Four times in each robot car, a wheel has to be joined to its gearmotor's shaft: 8,000 joints a year. All distances are from the motor's face. The shaft is 4 mm across and 12 long, with a flat from 4 to the end that leaves 3.5 mm. Screw heads round it stand 4.15 high. The wheel has a 12 mm hexagon socket, its mouth at 16.8 and its floor at 23, and an M4 x 10 screw through the floor reaches 5.8 beyond it toward the motor. The motor stalls at 0.147 N m. A hand leaning on the car can put 49 N on the wheel, as far out as 33 mm. Between motor and wheel the joint passes through a 15 mm opening in the body.

The neighbours fix the length: it starts at 5 mm, just clear of the screw heads, and ends on the wheel's floor at 23, so it is 18 mm long. Free-cutting brass hexagon bar, 12 mm across flats, already has the shape that the wheel needs, so the outer 7 mm keep the bar's flats and only the corners are bevelled.

The rest is turned to 11 mm. A 4 mm long M4 set screw standing on the shaft's flat, 1.5 mm from the axis, then ends flush at 5.5 mm. It sits 3.8 mm from the motor end, well within the flat. Its flat tip is 2.5 mm across, so at stall it holds about 0.147/0.00125 = 118 N at its edge. The 4 mm bore takes 7 mm of shaft, and the other end is tapped M4, 8 mm deep, for the wheel's screw.

The model, in FreeCAD:

```python
"""Coupling."""

import math
import FreeCAD as App
import Part
from FreeCAD import Vector

SHAFT_D = 4
COUPLING_L, COUPLING_D, HEX_AF, HEX_L, SET_SCREW_Z = 18, 11, 12, 7, 3.8
HEX_CORNER = 7
BORE_L, M4_CORE_D, M4_L, COUPLING_CHAMFER = 8, 3.3, 8, 0.4


def turned(*profile):
    """A body of revolution about z through (radius, z) corners."""
    points = [Vector(x, 0, z) for x, z in profile]
    face = Part.Face(Part.makePolygon(points + points[:1]))
    return face.revolve(Vector(0, 0, 0), Vector(0, 0, 1), 360)


def make_coupling():
    """From the coupling's motor end (z = 0, 5 mm from the motor's face) to the 12 mm wheel hexagon; the set screw stands on +x."""
    c, r, corner, shoulder, bore = COUPLING_CHAMFER, COUPLING_D / 2, HEX_CORNER, COUPLING_L - HEX_L, SHAFT_D / 2
    hex_r = HEX_AF / math.sqrt(3)
    points = [Vector(hex_r * math.cos(math.radians(a)), hex_r * math.sin(math.radians(a)), 0) for a in range(0, 360, 60)]
    coupling = Part.Face(Part.makePolygon(points + points[:1])).extrude(Vector(0, 0, COUPLING_L))
    coupling = coupling.common(turned(
        (bore + c, 0), (r - c, 0), (r, c), (r, shoulder - corner + r), (corner, shoulder), (corner, COUPLING_L - corner + r), (r, COUPLING_L),
        (bore + c, COUPLING_L), (bore, COUPLING_L - c), (bore, COUPLING_L - M4_L), (M4_CORE_D / 2, COUPLING_L - M4_L), (M4_CORE_D / 2, BORE_L + 0.8),
        (bore - 0.1, BORE_L + 0.65), (bore - 0.1, BORE_L), (bore, BORE_L), (bore, c)))
    screw_hole = Part.makeCylinder(2, r + 1)
    screw_hole.Placement = App.Placement(Vector(0, 0, SET_SCREW_Z), App.Rotation(Vector(1, 1, 1), 120))
    return coupling.cut(screw_hole).removeSplitter()


result = make_coupling()
Part.show(result)
```
